- Job: keep a 4.3 kg battery pack from rattling in a driving robot. Steel straps and end stops behind the pad take any crash; the pad only fills the gap.
- The gap between pack and steel is 2 mm everywhere.
- One pad should suit both seats. A strap's leg is 24 mm wide and flat over 69 mm of height. An end stop is 80 mm wide and flat over 29 mm of height.
- It must stay on the steel while steel and pack slide past each other, when either is fitted or taken out.
- Dry, warm air beside the battery.
- Six per robot, 6,000 a year.

A 2 mm gap that must never rattle calls for something soft and thicker than the gap. The pad is 3 mm foam, so it is squeezed by a third and still presses when the pack or the folded steel is a little off size.

Its plan is 60 x 24 mm. Upright, it covers the full width of a strap's leg and stays about 4 mm clear of the bends. Lying down, it fits the 29 mm flat of an end stop. One size therefore serves all six places, and nobody can mix them up.

Self-adhesive sheet cut on a steel-rule die suits such a flat shape: the backing holds the pad on the steel when the pack slides by. The corners are rounded to 4 mm, because a sharp corner is where a stuck pad starts to peel.

CAD program (FreeCAD, mm):

```python
"""Side pad."""

import FreeCAD as App
import Part
from FreeCAD import Vector

PAD = 3
STRAP_WIDTH = 24
PAD_R = 4
SIDE_PAD = (60, STRAP_WIDTH)

length, width = SIDE_PAD
pad = Part.makeBox(length, width, PAD, Vector(-length / 2, -width / 2, 0))
corners = [
    e for e in pad.Edges
    if abs(e.Vertexes[0].X - e.Vertexes[1].X) < 1e-6
    and abs(e.Vertexes[0].Y - e.Vertexes[1].Y) < 1e-6
]
pad = pad.makeFillet(PAD_R, corners)

result = pad
Part.show(result)
```
